- A cable tray runs alongside a gantry's bridge. An arm at each end of the bridge holds it, so 60 are wanted a year.
- Distances are from the bridge's centre line; heights are from the tray's underside.
- The bridge's end plate is a flat vertical face that ends at 235 mm. It has two M8 threads at 200 mm, heights 25 and 85 mm.
- The bridge's own flange lies on the same face out to 150 mm.
- The tray's near side stands at 290 mm. The tray is 120 mm wide and 120 mm high, of thin sheet.
- A cable opening in the end plate begins at height 130 mm and must stay free.
- Tray, chain and cables weigh about 35 kg, shared by both arms. Spray reaches them.
- The two ends of the bridge face each other; one part for both is preferred.

Each arm carries about 170 N at the tray's middle, 150 mm beyond the screws: 26 N m. A flat bar on edge, 16 x 100 mm, sees about 1 MPa from that. Its size comes from the joints instead.

The 16 mm thickness lets the bar's end be tapped M6 with 5 mm of metal on either side, so the tray screws straight on to it without a bracket. The 100 mm height spreads the tray's two screws to 50 mm and the end plate's to 60 mm, and its top stays 25 mm below the cable opening. The 130 mm length starts 10 mm clear of the bridge's flange and ends at the tray.

All holes are symmetrical about mid-height, so the arm turned over fits the other end.

Sawn 6061 flat bar needs only drilling and tapping. Anodising protects it from the spray.

CAD program (CadQuery, mm):

```python
"""Tray arm, drawn in its place at one end of the bridge: x is from the bridge's centre line, z from the floor. The tray's underside is at z = 885."""

import cadquery as cq

PITCH = {3: 0.5, 4: 0.7, 5: 0.8, 6: 1.0, 8: 1.25, 10: 1.5, 12: 1.75, 14: 2.0, 16: 2.0, 20: 2.5}
CLEARANCE = {3: 3.4, 4: 4.5, 5: 5.5, 6: 6.6, 8: 9, 10: 11, 12: 13.5}
SKIN = 2

BEAM_FACE = -1505
SEAT_T = 12
BEDDING_T = 3
SEAT_FACE = BEAM_FACE - SEAT_T - BEDDING_T
X_GUIDE_BLOCK_H = 45
SHOE_T = 40
SHOE_IN = SEAT_FACE - X_GUIDE_BLOCK_H
SHOE_OUT = SHOE_IN - SHOE_T
Y_TRAY_X = (290, 410)
TRAY_ARM_X, TRAY_ARM_Z, TRAY_ARM_T = 160, (890, 990), 16
TRAY_ARM_BOLT_D = 8
TRAY_ARM_BOLTS = [(200, z) for z in (910, 970)]
TRAY_BOLT_D, TRAY_BOLT_LENGTH = 6, 12
TRAY_BOLTS = [(0, z) for z in (915, 965)]

# A blind thread with its core hole under it
pitch = PITCH[TRAY_BOLT_D]
thread_depth = TRAY_BOLT_LENGTH + 2 * pitch - SKIN
core_depth = thread_depth + 2.5 * pitch

part = (
    cq.Workplane("XZ", origin=(0, SHOE_OUT, 0))
    .moveTo((TRAY_ARM_X + Y_TRAY_X[0]) / 2, sum(TRAY_ARM_Z) / 2)
    .rect(Y_TRAY_X[0] - TRAY_ARM_X, TRAY_ARM_Z[1] - TRAY_ARM_Z[0])
    .pushPoints(TRAY_ARM_BOLTS)
    .circle(CLEARANCE[TRAY_ARM_BOLT_D] / 2)
    .extrude(-TRAY_ARM_T)
)

part = (
    part.copyWorkplane(cq.Workplane("YZ", origin=(Y_TRAY_X[0], SHOE_OUT + TRAY_ARM_T / 2, 0)))
    .pushPoints(TRAY_BOLTS)
    .hole(TRAY_BOLT_D - pitch, core_depth)
    .pushPoints(TRAY_BOLTS)
    .hole(TRAY_BOLT_D, thread_depth)
)

result = part
```
